Parents change the cells of a toy from below; a child of three must not get at them. This cover closes the bay. Heights count upward from the rim of the bay's mouth, lengths from the mouth's middle.
- The mouth is 36.4 x 14 mm, with a notch 3 mm further out at one front corner. Its front wall is cut away up to 1.5 mm, over the full width, so a plate can slide forward under it.
- The cell carrier's end must rest at 2.5 mm. Contacts and weight press it down with 3 N.
- The rear wall has two windows, 5.4 mm wide, from 1.2 to 2.6 mm up, 11 mm either side of the middle.
- An M2 nut sits 12.2 mm ahead, 5.7 mm up. Below it a seat at 3 mm, 7.5 mm wide, leaves 2 mm of free run forward.
- Nothing may stand below the rim.
- It opens only with a tool, and no fastener may come loose from it.
- 200,000 a year.

The neighbours suggest a cover that hooks in at the back and takes one screw in front. Two tabs, 1.2 mm thick, slide about 1.3 mm into the rear windows, and the 2 mm of free run lets them in. The plate is 1.5 mm of ABS with about 0.2 mm of gap to the mouth. Two ribs, 1 mm high, bring the carrier's rest to 2.5 mm.

A nose reaches forward to the nut and ends in a cup 7.2 mm across, which bears on the seat. The screw's head lies sunk in a 1.7 mm deep pocket, so nothing stands below the rim.

The screw has to stay with the cover. The cup's hole is 1.65 mm: an M2 screw with a 1.45 mm waist is driven through it once, and then hangs there by its thread.

The mould parts under the tabs and needs no slide.

The part in CadQuery (millimetres):

```python
"""Battery cover. The rim of the bay's mouth lies at z = 4.6 and the mouth's middle at x = 0, y = 35.2; the front is toward -y."""

import math
import cadquery as cq

DRAFT = 0.6  # degrees, on walls, bosses and ribs along a mould's pull
SIDES = (1, -1)  # left, right
WELL = 4.8
BAY_Y = 35.2
BAY = (35.4, 13)
PLINTH_Z = 4.6
KEY = (3, 1.8)  # a rib along the carrier, so high and thick, lets it enter one way only
COVER_T = 1.5
TAB_X = 11
TAB = (5, 1.2)
CUP_R, CUP_FLOOR, CUP_TOP = 3.6, 6.3, 7.6  # the cover screw's head lies sunk in a cup
KEEPER_HOLE = 1.65
NUT_Y = 23
CARRIER_Z = 7.1
CARRIER_D = 12.3


def plate(x, y, width, depth, r=0.4, grow=0.3):
    """A plate with round corners, grown all round, that narrows from the cover's top down to the rim."""
    return (
        cq.Workplane("XY", origin=(0, 0, top))
        .center(x, y)
        .rect(width - 2 * r, depth - 2 * r)
        .offset2D(r + grow)
        .extrude(-COVER_T, taper=DRAFT)
    )


top, rear = PLINTH_Z + COVER_T, BAY_Y + BAY[1] / 2 + 0.3

# the battery bay's outline, which has a way for the carrier's key at one front corner
way_d = KEY[1] + BAY[1] - CARRIER_D
cover = plate(0, BAY_Y, *BAY).union(
    plate(BAY[0] / 2, BAY_Y - BAY[1] / 2 + way_d / 2, 3 + KEY[0], way_d)
)

# the tongue under the cup, drawn taut round two circles
r1, r2, y2 = CUP_R + 0.1, 7, BAY_Y - 3
sin = (r1 - r2) / (y2 - NUT_Y)
cos = math.sqrt(1 - sin**2)
tongue = (
    cq.Workplane("XY", origin=(0, 0, top))
    .moveTo(-r1 * cos, NUT_Y + r1 * sin)
    .threePointArc((0, NUT_Y - r1), (r1 * cos, NUT_Y + r1 * sin))
    .lineTo(r2 * cos, y2 + r2 * sin)
    .threePointArc((0, y2 + r2), (-r2 * cos, y2 + r2 * sin))
    .close()
    .extrude(-COVER_T, taper=DRAFT)
)
cup = (
    cq.Workplane("XY", origin=(0, NUT_Y, top))
    .circle(CUP_R)
    .extrude(CUP_TOP - top, taper=DRAFT)
)
well = (
    cq.Workplane("XY", origin=(0, NUT_Y, CUP_FLOOR))
    .circle((WELL - 0.2) / 2)
    .extrude(PLINTH_Z - CUP_FLOOR, taper=-DRAFT)
)
screw_hole = (
    cq.Workplane("XY", origin=(0, NUT_Y, CUP_FLOOR))
    .circle(KEEPER_HOLE / 2)
    .extrude(CUP_TOP - CUP_FLOOR)
)
cover = cover.union(tongue).union(cup).cut(well).cut(screw_hole)

# tabs that hook into the bay's rear wall, and ribs that carry the cells
tabs = (
    cq.Workplane("XY", origin=(0, 0, top - 0.2))
    .pushPoints([(s * TAB_X, rear - 0.25) for s in SIDES])
    .rect(TAB[0], 3.5)
    .extrude(CARRIER_Z - top + 0.2)
)
rib_front, rib_rear = BAY_Y - 4, rear - 2
ribs = (
    cq.Workplane("XY", origin=(0, 0, top))
    .pushPoints([(s * (TAB_X + 1.6), (rib_front + rib_rear) / 2) for s in SIDES])
    .rect(1.2, rib_rear - rib_front)
    .extrude(CARRIER_Z - top)
)

result = cover.union(tabs).union(ribs)
```
